A 6.5 kg sheet hood on a shaking mower needs support at its right front corner, from the frame's rail to the underside of the hood's sloping side. Take the M6 nut in the rail's top as datum: the rail reaches 14 mm toward the machine's middle and 19 mm outward, and the hood's 1.5 mm steel underside is 32 mm above the rail at a point 51 mm behind the nut, rising rearward at 19 degrees and falling outward at about 42 degrees. The hood's front edge is about 23 mm behind the nut, so nothing covers the screw. The piece comes off with the hood, the screw is put in from above, and the nut may sit a little off its place because the frame is welded; 200 are needed a year.

The load is small, but the foot must meet a surface that slopes two ways. It is a 22 mm wide angle of 2.5 mm S235, laser cut, folded once and welded under the hood.

The flat part lies on the rail and has an 8 mm hole for the M6 screw, which allows for the nut's scatter. Behind the screw the sheet turns up and leans forward by 19 degrees, so it stands square to the hood's rearward rise. Its top edge is cut at a slant, about 33 mm above the fold on the inner side and 15 mm on the outer. That edge then lies flat under the hood along its whole width, ready to weld.

The upright starts about 50 mm behind the screw, which leaves room for a washer and a spanner.

The model, in FreeCAD:

```python
"""Right hood foot."""

import FreeCAD as App
import Part
from FreeCAD import Vector
from math import cos, radians, tan

T_SKIN = 1.5
T_DECK = 2.5
HOOD_HOLE = 8
RAIL_Z = 402
HOOD_Z = 557
HOOD_HALF = 431
RIDGE_Y = 792
SLOPE = 19
FACET = 40
HOOD_UNDER = HOOD_Z - T_SKIN
FOOT_AT = (467, 480)


def under_facet(x, y):
    """The height of the hood's underside on the front facet."""
    drop = (x - HOOD_HALF - T_SKIN * tan(radians(FACET / 2))) * tan(radians(FACET))
    return HOOD_UNDER - (RIDGE_Y - T_SKIN * tan(radians(SLOPE / 2)) - y) * tan(radians(SLOPE)) - drop / cos(radians(SLOPE))


def make_left_hood_foot():
    """The origin is on the rail, at the screw. It leans forward, so that its edge lies flat under the facet."""
    t, half, reach = T_DECK, 11, 46

    base = Part.makeBox(2 * half, reach + 12, t, Vector(-half, -12, 0))
    corners = [e for e in base.Edges if e.BoundBox.ZLength > t / 2 and e.CenterOfMass.y < 0]
    base = base.makeFillet(5, corners)
    base = base.cut(Part.makeCylinder(HOOD_HOLE / 2, t))

    # The bend has an inner radius of t
    a, b, up = Vector(-half, reach, 0), Vector(half, reach, 0), Vector(0, 0, t)
    centre = Vector(0, reach, 2 * t)
    section = Part.Face(Part.makePolygon([a, b, b + up, a + up, a]))
    bend = section.revolve(centre, Vector(1, 0, 0), 90 + SLOPE)

    # The upright is drawn flat, then turned about the axis of the bend
    turn = App.Placement(Vector(0, 0, 0), App.Rotation(Vector(1, 0, 0), 90 + SLOPE), centre)
    roots = [turn.multVec(v) + Vector(*FOOT_AT, RAIL_Z) for v in (a, b)]
    rise = [(under_facet(root.x, root.y) - root.z) * cos(radians(SLOPE)) for root in roots]
    flat = Part.Face(Part.makePolygon([a, b, b + Vector(0, rise[1], 0), a + Vector(0, rise[0], 0), a]))
    upright = flat.extrude(up).transformed(turn.toMatrix())

    return base.multiFuse([bend, upright]).removeSplitter()


piece = make_left_hood_foot()

result = piece.mirror(Vector(0, 0, 0), Vector(1, 0, 0))
Part.show(result)
```
